- Job: the stand of an outdoor sun tracker; it joins the turning head to three feet on a concrete slab.
- Heights are from the ground, radii from the vertical axis.
- Feet: M16 x 1.5 studs at radius 290, 120° apart. One is fixed, its 28 mm collar ending at height 11. The other two collars end at 9 and must be able to rise 6 mm.
- Head: a flat base 100 across at height 211, with a spigot 22 across and 3 long. It has three M6 threads at radius 41.5, in line with the feet, reached from below. The head must turn ±10° for aiming north.
- Load: 60 kg above, 54 N m of tilt and 37 N m of twist. Hold-down bolts load the feet, not this part.
- Rain, frost and sun; two people carry the station.
- 400 a year.

The part must be light, stiff and open to spanners from below. A sand casting in A356 gives legs and post in one piece, and 400 a year suits a pattern.

- The legs are hollow from below, with side walls 10 mm thick and 1.5° of draft. The post is 66 mm outside.
- The toes stay solid, 20 mm thick. The worst foot carries 60 × 9.81/3 + 2 × 54/(3 × 0.29) = 320 N. At 61 mm from the leg's root, on about 60 × 20 mm, that is 5 MPa.
- Two toes have pockets 30 mm across and 5 mm deep, so their collars can rise 7 mm. The third sole rests on its collar.
- The top flange is 11 mm thick with three 6.6 mm arc slots that allow ±12°. Its underside is milled outside 70 mm diameter, so washers bear on a cut face.
- A 22.1 mm recess, 4 mm deep, centres the head.
- A low shelf joins two of the legs.

The part in CadQuery (millimetres):

```python
"""Tripod."""

import math
import cadquery as cq

EDGE_BREAK = 0.4  # on the cut edges that a hand meets
LEGS = (60, 180, 300)
FOOT_R = 290
LEG_TIP, LEG_TIP_HALF, LEG_CROTCH, LEG_WALL, LEG_DRAFT, LEG_ROUND = 308, 21, 62, 10, 1.5, 4
SOLE_Z, TOE_Z, BELLY_Z, BELLY_R, HEEL_R, TOE_BLEND, POST_BLEND = 11, 31, 50, 128, 205, 14, 20
TRIPOD_ROWS = [(8, 257, 180), (31, 229, 140), (65, 185, 98), (97, 139, 73), (114, 109, 61), (130, 74, 47), (140, 50, 38), (149, 33, 32)]  # height, reach along a leg, reach between two
SHELF_R, SHELF_ANGLE, SHELF_TOP, SHELF_RIM = 122, 240, 64, (4, 2)
POST_D, POST_BORE, POST_TOP, FLANGE_D, TRIPOD_TOP = 66, 42, 200, 100, 211
BOLT_R, BOLT_SWING, PILOT_D = 41.5, 12, 22
BOLT_SEAT_D, BOLT_SEAT_STOCK = 70, 2  # the flange's underside is milled from this diameter outward, so that the washers bear on a cut face
FOOT_M = 16
FOOT_POCKET = (30, 5)
CLEAR = {3: 3.4, 4: 4.5, 5: 5.5, 6: 6.6, 8: 9}


def polar(r, angle, *z):
    return (r * math.cos(math.radians(angle)), r * math.sin(math.radians(angle)), *z)


def outline(points, plane="XY", z=0):
    """A closed line through corners (x, y) or (x, y, radius)."""
    ends = []
    for before, here, after in zip(points[-1:] + points[:-1], points, points[1:] + points[:1]):
        p = cq.Vector(*here[:2])
        if len(here) < 3 or not here[2]:
            ends.append((p,))
            continue
        u, v = (cq.Vector(*before[:2]) - p).normalized(), (cq.Vector(*after[:2]) - p).normalized()
        half = math.acos(u.dot(v)) / 2
        leg = here[2] / math.tan(half)
        ends.append((p + u * leg, p + (u + v).normalized() * (here[2] / math.sin(half) - here[2]), p + v * leg))
    line = cq.Workplane(plane, origin=(0, 0, z)).moveTo(ends[0][0].x, ends[0][0].y)
    for i, here in enumerate(ends):
        if i:
            line = line.lineTo(here[0].x, here[0].y)
        if len(here) == 3:
            line = line.threePointArc(here[1], here[2])
    return line.close()


def arc_slot(r, middle, swing, width, z=0):
    a, b, h = middle - swing, middle + swing, width / 2
    tip = lambda angle, way: cq.Vector(*polar(r, angle)) + cq.Vector(*polar(h, angle + way * 90))
    return (
        cq.Workplane("XY", origin=(0, 0, z))
        .moveTo(*polar(r + h, a))
        .threePointArc(polar(r + h, middle), polar(r + h, b))
        .threePointArc(tip(b, 1), polar(r - h, b))
        .threePointArc(polar(r - h, middle), polar(r - h, a))
        .threePointArc(tip(a, -1), polar(r + h, a))
        .close()
    )


def turned(outside):
    """The solid between a line of points (radius, z) and the axis, revolved about Z."""
    points = outside + [(0, outside[-1][1]), (0, outside[0][1])]
    return outline(points, "XZ").revolve(360, (0, 0, 0), (0, 1, 0))


def lobes(z, along, between):
    mean, swing = (1 / along + 1 / between) / 2, (1 / between - 1 / along) / 2
    points = [polar(1 / (mean - swing * math.cos(math.radians(3 * a))), a + LEGS[0], z) for a in range(0, 360, 10)]
    edge = cq.Edge.makeSpline([cq.Vector(*p) for p in points], periodic=True, parameters=list(range(len(points) + 1)))
    return cq.Wire.assembleEdges([edge])


def star(inset, z, tip=LEG_TIP):
    """The plan of the legs at height z."""
    inset += (z - SOLE_Z) * math.tan(math.radians(LEG_DRAFT))
    root_x, root_y = polar(LEG_CROTCH, 60)
    half = LEG_TIP_HALF + (root_y - LEG_TIP_HALF) * (LEG_TIP - tip) / (LEG_TIP - root_x) - inset
    one = [(tip - inset, -half, 12), (tip - inset, half, 12), (*polar(LEG_CROTCH - inset * 1.08, 60), 38)]
    points = []
    for leg in LEGS:
        c, s = polar(1, leg)
        points += [(x * c - y * s, x * s + y * c, r) for x, y, r in one]
    return outline(points, z=z).val()


def tripod_skin():
    """The legs, shelf and post, filled down to the soles."""
    skin = cq.Workplane(obj=cq.Solid.makeLoft([lobes(*row) for row in TRIPOD_ROWS]))
    skin = skin.union(cq.Workplane("XY", origin=(0, 0, SOLE_Z - 5)).circle(LEG_TIP + 10).extrude(TOE_Z - SOLE_Z + 5))
    skin = skin.edges(cq.selectors.BoxSelector((-300, -300, TOE_Z - 1), (300, 300, TOE_Z + 1), boundingbox=True)).fillet(TOE_BLEND)
    skin = skin.intersect(cq.Workplane(obj=cq.Solid.makeLoft([star(0, SOLE_Z), star(0, 160)], True)))

    # the border of the upper faces
    upper = [e for f in skin.faces().vals() if f.normalAt().z > 0.3 for e in f.Edges()]
    border = [e for e in upper if sum(e.isSame(other) for other in upper) == 1]
    skin = skin.newObject(border).fillet(LEG_ROUND)

    rim = BELLY_Z + 5 + SHELF_RIM[1]
    shelf = outline([(20, SOLE_Z), (SHELF_R + 1, SOLE_Z), (SHELF_R, rim, 1), (SHELF_R - SHELF_RIM[0] + 1, rim, 1), (SHELF_R - SHELF_RIM[0], rim - SHELF_RIM[1]), (55, SHELF_TOP + 2), (20, SHELF_TOP + 2)], "XZ")
    skin = skin.union(shelf.revolve(110, (0, 0, 0), (0, 1, 0)).rotate((0, 0, 0), (0, 0, 1), SHELF_ANGLE - 55))

    under, bevel = POST_TOP - BOLT_SEAT_STOCK, BOLT_SEAT_STOCK + 1  # the cast bevel outlasts the cut
    skin = skin.union(turned([(POST_D / 2 + 0.5, 100), (POST_D / 2, under, 3), (FLANGE_D / 2 - bevel, under), (FLANGE_D / 2, under + bevel), (FLANGE_D / 2, TRIPOD_TOP)]))
    top = TRIPOD_ROWS[-1][0]
    return skin.edges(cq.selectors.BoxSelector((-40, -40, top - 6), (40, 40, top + 3), boundingbox=True)).fillet(POST_BLEND)


def tripod_room():
    """All that is hollow under the legs and in the post"""
    room = cq.Workplane(obj=cq.Solid.makeLoft([lobes(*row) for row in TRIPOD_ROWS])).translate((0, 0, -LEG_WALL - 2))
    return (
        room.intersect(cq.Workplane(obj=cq.Solid.makeLoft([star(LEG_WALL, SOLE_Z - 8, HEEL_R), star(LEG_WALL, 160, HEEL_R)], True)))
        .union(turned([(HEEL_R + 16, SOLE_Z - 8.1), (BELLY_R, BELLY_Z)]))
        .union(turned([(POST_BORE / 2 + 1, BELLY_Z - 5), (POST_BORE / 2 - 1, POST_TOP - 4, 6)]))
    )


TRIPOD_PILOT = (PILOT_D + 0.1, 4)

tripod = tripod_skin().faces(">Z").edges().chamfer(EDGE_BREAK)
tripod = tripod.cut(tripod_room())

# bolt seat
tripod = tripod.cut(
    cq.Workplane("XY", origin=(0, 0, POST_TOP - 2 * BOLT_SEAT_STOCK))
    .circle(FLANGE_D)
    .circle(BOLT_SEAT_D / 2)
    .extrude(2 * BOLT_SEAT_STOCK)
)

# bolt slots and pilot
for leg in LEGS:
    tripod = tripod.cut(arc_slot(BOLT_R, leg, BOLT_SWING, CLEAR[6], TRIPOD_TOP).extrude(POST_TOP - TRIPOD_TOP - 3))
tripod = tripod.cut(cq.Workplane("XY", origin=(0, 0, TRIPOD_TOP)).circle(TRIPOD_PILOT[0] / 2).extrude(-TRIPOD_PILOT[1]))

# foot pockets and holes
for leg in LEGS[1:]:
    tripod = tripod.cut(
        cq.Workplane(obj=cq.Solid.makeCone(FOOT_POCKET[0] / 2, FOOT_POCKET[0] / 2 - 0.3, FOOT_POCKET[1], cq.Vector(*polar(FOOT_R, leg, SOLE_Z))))
    )
tripod = tripod.cut(
    cq.Workplane("XY", origin=(0, 0, SOLE_Z))
    .pushPoints([polar(FOOT_R, leg) for leg in LEGS])
    .circle(FOOT_M / 2)
    .extrude(TOE_Z - SOLE_Z + 1)
)

result = tripod
```
